- Upright in the front of a three-door electrical cabinet. It carries door hinges and stiffens the front.
- Places: 365 and 1,095 mm each side of the cabinet's middle. With six cabinets a year, 24 are needed.
- The floor's top and the roof's underside are 1,801 mm apart.
- Behind it is a front frame of 3 mm mild steel sheet, 22 mm behind the doors' outer faces. Between two door openings only a strip 62 mm wide remains, and the door seals press on it.
- Neighbouring doors stand 18 mm apart. At the cabinet's sides, 15 mm is free between door and wall.
- Each hinge needs a flat face 10.5 mm wide, level with the doors' outer faces.
- A door weighs about 25 kg and is 712 mm wide, with its hinges 1,495 mm apart. At 110° the hinge's stop lug meets this part.
- The hall has wet chips and coolant about.

The hinges need a solid face level with the doors, and the thin frame behind needs a backbone. A plain flat bar gives both, so the jamb is 12 × 22 mm bar sawn to 1,799 mm, with no other machining. Floor and roof are welded in before it, so at the full 1,801 mm an error of 1 mm in saw cut or cabinet could keep it out. The shorter bar has 1 mm of play at each end. The frame goes in with the bars welded to it and needs the same play, so its designer is asked to make it 1,799 mm high too.

The 22 mm depth brings its front level with the doors. The 12 mm width takes the hinge's 10.5 mm and leaves a 3 mm gap to each door.

Stiffness matters more than strength. The 62 × 3 mm strip of frame has a second moment of area of 140 mm⁴, while the bar adds 12 × 22³ / 12 = 10,600 mm⁴. The strip therefore stays straight behind the seals. By its weight, a door pulls on its upper hinge with only 25 × 9.81 × 0.356 / 1.495 = 58 N. The stop loads the bar harder, as its lug bears only 9.4 mm from the hinge's axis: a push of 100 N near the edge of the open door gives 100 × 0.7 / 0.0094 / 2 = 3,700 N at each hinge. That twists the bar with 35 N·m, or 35,000 / (0.24 × 22 × 12²) = 46 N/mm², a third of the 136 N/mm² at which S235 yields in shear.

S235 welds readily to the frame and to the hinges. The bar is painted with the cabinet against the wet. All four places use the same piece, including the seam that has no hinges.

The model, in build123d:

```python
"""Power jamb. y is up, from the cabinet's underside, 6 mm below the floor's top; x = 0 is the bar's own middle, and z = 0 the doors' outer faces."""

import math
from itertools import product as each
from build123d import *

def both(half, middle=0):
    return (middle - half, middle + half)


def size(span):
    return span[1] - span[0]


DOOR_DEPTH = 22
JAMB_W = 12
JAMB_PLAY = 1  # at each end, to floor and roof
CABINET_PLATE = 6
CABINET_H = 1813
ADD = Mode.ADD


def rect(us, vs, r=0):
    return [(us[0], vs[0], r), (us[1], vs[0], r), (us[1], vs[1], r), (us[0], vs[1], r)]


def sketch_of(corners):
    """A face through corners (u, v) or (u, v, radius)."""
    points, ends, edges = [Vector(*c[:2]) for c in corners], [], []
    for k, (p, corner) in enumerate(zip(points, corners)):
        r = corner[2] if len(corner) > 2 else 0
        back, on = (points[k - 1] - p).normalized(), (points[(k + 1) % len(points)] - p).normalized()
        half = math.radians(back.get_angle(on)) / 2
        ends.append((p + back * (r / math.tan(half)), p + on * (r / math.tan(half))))
        if r:
            edges.append(Edge.make_three_point_arc(ends[-1][0], p + (back + on).normalized() * (r / math.sin(half) - r), ends[-1][1]))
    edges += [Edge.make_line(ends[k - 1][1], ends[k][0]) for k in range(len(ends)) if (ends[k - 1][1] - ends[k][0]).length > 1e-6]
    face = Face(Wire(edges))
    return face if face.normal_at().Z > 0 else -face


def across(axis, span):
    return {"X": Plane.YZ.offset(span[0]), "Y": Plane.XZ.offset(-span[1]), "Z": Plane.XY.offset(span[0])}[axis]


def listed(spans):
    return spans if isinstance(spans, list) else [spans]


def pushed(axis, spans, faces, mode):
    for length in sorted({round(size(s), 6) for s in listed(spans)}):
        planes = [across(axis, s) for s in listed(spans) if round(size(s), 6) == length]
        extrude([plane * face for plane in planes for face in faces], amount=length, dir=planes[0].z_dir, mode=mode)


def block(xs, ys, zs, mode=ADD, r=0, axis="Z"):
    """Blocks over all the spans given, their edges along axis rounded by r."""
    along, us, vs = {"X": (xs, ys, zs), "Y": (ys, xs, zs), "Z": (zs, xs, ys)}[axis]
    pushed(axis, along, [sketch_of(rect(u, v, r)) for u, v in each(listed(us), listed(vs))], mode)


low, high = CABINET_PLATE, CABINET_H - CABINET_PLATE  # the floor's top and the roof's underside

with BuildPart() as jamb:
    block(both(JAMB_W / 2), (low + JAMB_PLAY, high - JAMB_PLAY), (-DOOR_DEPTH, 0))

result = jamb.part
```
